The outer ring of a drone's outrunner motor closes the magnets' field and drives the bell cap above it. It turns at up to 6,200 rpm and passes 3 N m at the peak. Four motors a drone make 800 rings a year.

Take depths down from the cap's shoulder, on the rotor's axis.
- Cap: 70 mm across, with a spigot of 67.47 mm js6 that reaches 3.5 mm down.
- Magnets: 28 of them, bonded inside this ring from 4 to 22 mm down. Their outer faces lie on 66.56 mm.
- Windings: their ends reach 24.5 mm down and must be shielded from spray.
- Fixed housing: its top lies 28 mm down. Water must be able to drain out above it.

The outside should run flush with the cap.

The field needs iron behind the magnets, so this is mild steel, turned and bored from tube. The outside is painted against rust. The skirt's bore and lower edge must be painted too, since water drains past them; the bores for cap and magnets stay bare for the fit and the glue.

With the outside fixed at 70 mm, the bore decides the wall at each height. Behind the magnets it is 66.6 mm, which leaves 1.7 mm of steel where the flux runs; I estimate 1.7 T there. Below them the bore opens to 68.4 mm, a 0.8 mm skirt that only has to keep spray off the windings. It ends 26.5 mm down: 2 mm past the windings, and 1.5 mm above the housing as a drain gap.

The top is bored 67.4 mm H6. On the cap's spigot that is 0.04 to 0.08 mm tight, with no screws or keys to unbalance the bell. I expect the fit to hold at least 7 N m, and a twist test must confirm it. The bores for cap and magnets are cut in one chucking, so the magnets run true.

The model, in CadQuery:

```python
"""Flux ring. z runs up the rotor's axis, and the cap's shoulder lies at z = 36: a depth below the shoulder is 36 - z."""

import cadquery as cq

BELL_D = 70
BELL_SEAM = 36
FLUX_RING_Z = 9.5
FLUX_RING_BORE = 67.4
YOKE_BORE = 66.6
SKIRT_BORE = 68.4
STATOR_H = 18
STATOR_Z = 14

bore, yoke, skirt, outer, yoke_top = FLUX_RING_BORE / 2, YOKE_BORE / 2, SKIRT_BORE / 2, BELL_D / 2, STATOR_Z + STATOR_H
ring = (
    cq.Workplane("XZ")
    .polyline([
        (skirt, FLUX_RING_Z), (outer, FLUX_RING_Z), (outer, BELL_SEAM - 0.3), (outer - 0.3, BELL_SEAM), (bore + 0.3, BELL_SEAM), (bore, BELL_SEAM - 0.3),
        (bore, yoke_top), (yoke, yoke_top), (yoke, STATOR_Z), (skirt, STATOR_Z - (skirt - yoke)),
    ])
    .close()
    .revolve(360, (0, 0, 0), (0, 1, 0))
)

result = ring
```
